A robot's floating front bumper must not lift off its chassis. This part closes the bumper from below and hooks under a fixed lip. Origin: the bumper's centre at rest; heights from the floor; angles from straight ahead.

- Bumper: lower edge at 16.5, outer radius 174.45 mm. Six bosses for 2.2 mm screws end there, at radius 168 and ±13°, ±48° and ±82.7°. The bumper's two ends lie about 7 mm ahead of the origin.
- Lip: radius 169.2 mm about a point 1 mm behind the origin. Four pads under it, at ±33° and ±66°, reach down to 17.1.
- The bumper slides 4 mm back and swings 1.2° each way. Fully back, the chassis's sloping underside lies at radius 163 at height 16.5; at ±82.7° it is recessed to 161.4, for the swing.
- Keep 12 mm above the floor.
- A hand may lift the bumper with 10 N. It rubs on gritty pads.
- Removable with a screwdriver; 60,000 a year.

A flat arc does the job: 2.8 mm of ABS, from radius 166.3 to 174.45, injection moulded with its parting at the hidden upper face. Its lower outer edge is rounded by 2 mm and lies 13.7 mm above the floor.

At rest the arc already reaches 1.9 mm under the lip straight ahead, and further as the bumper moves back. The pads stand 0.6 mm above it, so it slides free until something lifts the bumper. Between two screws it spans 103 mm. With 10 N on one pad, and its ends taken as held, it sees about 144 N mm, or some 24 MPa across the screw's hole, which ABS bears.

The screws lie close to the inner edge, so round pads of 6.6 mm widen the arc there. Fully back they still clear the chassis by 1.7 mm, and its recesses take the swing of the two end ones. The heads sink 1.5 mm, and 2.8 mm holes allow for spacing errors. Four shallow notches run along the inner edge.

The model, in CadQuery:

```python
"""Bumper strip."""

from math import cos, radians, sin, tan
import cadquery as cq

SIDES = (1, -1)  # left, right
DRAFT = 0.6
BODY_R = 175
SHOULDER_X = 165
SKIRT_R = BODY_R - 0.35  # the robot's radius at half its height, narrowed by the draft
SMALL = {"clear": 2.4}
BUMPER_END = -6.5
STRIP_R, STRIP_SCREW_R, STRIP_ANGLES = 166.3, 168, [s * a for a in (13, 48, 82.7) for s in SIDES]
STRIP_SLITS = [(4.5, 11.5), (14.5, 26.5)]  # degrees from straight ahead
STRIP_Z = 13.7
STRIP_T = 2.8


def on_rim(r, angle):
    """A place on the rim, at an angle from straight ahead."""
    return r * sin(radians(angle)), -r * cos(radians(angle))


def bumper_sector():
    y = BUMPER_END
    return (
        cq.Workplane("XY", origin=(0, 0, STRIP_Z - 1))
        .polyline([(-BODY_R - 4, y + 1), (-SHOULDER_X, y - 2.8), (SHOULDER_X, y - 2.8), (BODY_R + 4, y + 1), (BODY_R + 4, -200), (-BODY_R - 4, -200)])
        .close()
        .extrude(STRIP_T + 2)
    )


def strip_screws():
    return [on_rim(STRIP_SCREW_R, a) for a in STRIP_ANGLES]


top = STRIP_Z + STRIP_T
base = cq.Workplane("XY", origin=(0, 0, STRIP_Z))

strip = (
    cq.Workplane("XZ")
    .polyline([(STRIP_R, top), (STRIP_R + 0.1, STRIP_Z), (SKIRT_R - 0.3, STRIP_Z), (SKIRT_R - 0.2, top)])
    .close()
    .revolve(360, (0, 0, 0), (0, 1, 0))
    .faces("<Z")
    .edges(cq.selectors.RadiusNthSelector(-1))
    .fillet(2)
    .intersect(bumper_sector())
)

slit_r = STRIP_R + 0.9
for start, end in STRIP_SLITS:
    for s in SIDES:
        slit = (
            cq.Workplane("XY", origin=(0, 0, STRIP_Z))
            .moveTo(0, 0)
            .lineTo(*on_rim(slit_r, s * start))
            .threePointArc(on_rim(slit_r, s * (start + end) / 2), on_rim(slit_r, s * end))
            .close()
            .extrude(STRIP_T)
        )
        strip = strip.cut(slit)

pad = cq.Solid.makeCone(3.3 - STRIP_T * tan(radians(DRAFT)), 3.3, STRIP_T)
pads = base.pushPoints(strip_screws()).eachpoint(lambda loc: pad.moved(loc))
heads = base.pushPoints(strip_screws()).circle(4.8 / 2).extrude(1.5)
shanks = base.pushPoints(strip_screws()).circle((SMALL["clear"] + 0.4) / 2).extrude(STRIP_T)

result = strip.union(pads).cut(heads).cut(shanks)
```
